The hub passes a holding brake's 3.0 N m from a floating friction disc to a motor shaft, at about 110 °C. Taking the shaft's shoulder as zero, the seat is 20.035 mm in diameter with a flat 8.9 mm from the axis and a 2 mm undercut beside the shoulder; the disc, with a square hole 28.12 mm across and 4 mm corner radii, lies between 1.8 and 4.6 mm and must slide 0.12 mm. Fixed parts leave a 40 mm bore to turn in and begin again 7.9 mm from the shoulder; 20,000 hubs are needed a year.

The outside is a square 28 mm across with 4 mm corners, which gives the disc 0.12 mm of play to slide. Across its corners it measures 36.3 mm, so it turns freely in the 40 mm bore. At 7 mm long it covers the disc with room at both ends.

A square with a D-shaped hole is quick to press from powder and slow to mill, so the hub is sintered steel. A broach then sizes the 20 mm bore, which is 0.035 mm tight on the shaft.

The bore's flat stands 9 mm from the axis, 0.1 mm clear of the shaft's. Only the round part grips, so the flat can't wedge the brittle hub apart, yet it catches the shaft if the press fit ever slips. The 0.5 mm lead-ins end in a 0.15 mm land, which spares the punches a feather edge.

The part in FreeCAD (millimetres):

```python
"""Brake hub."""

import math

import FreeCAD as App
import Part
from FreeCAD import Vector

LEAD = 0.5  # lead-in chamfers
HUB_SEAT = 20
HUB_FLAT = 9
HUB_L = 7
HUB_AF = 28
HUB_R = 4
PUNCH_LAND = 0.15


def hub_bore(wider=0):
    r = HUB_SEAT / 2 + wider
    y = HUB_FLAT + wider
    x = math.sqrt(r**2 - y**2)
    left, right = Vector(-x, y, 0), Vector(x, y, 0)
    arc = Part.Arc(left, Vector(0, -r, 0), right).toShape()
    flat = Part.LineSegment(right, left).toShape()
    return Part.Face(Part.Wire([arc, flat])).extrude(Vector(0, 0, HUB_L))


def rounded_block(af, r, z, height):
    block = Part.makeBox(af, af, height, Vector(-af / 2, -af / 2, z))
    corners = [e for e in block.Edges if e.BoundBox.ZLength > height / 2]
    return block.makeFillet(r, corners)


stock = 0

hub = rounded_block(HUB_AF, HUB_R, LEAD, HUB_L - 2 * LEAD).cut(hub_bore(-stock))
# Each lead-in ends in a land, so that the punch has no feather edge
core = rounded_block(HUB_AF - 2 * PUNCH_LAND, HUB_R - PUNCH_LAND, 0, HUB_L)
hub = hub.fuse(core.cut(hub_bore(PUNCH_LAND))).removeSplitter()
end_edges = [e for e in hub.Edges if abs(e.CenterOfMass.z - HUB_L / 2) > HUB_L / 2 - 0.01]
hub = hub.makeChamfer(LEAD - 0.05, end_edges)

result = hub
Part.show(result)
```
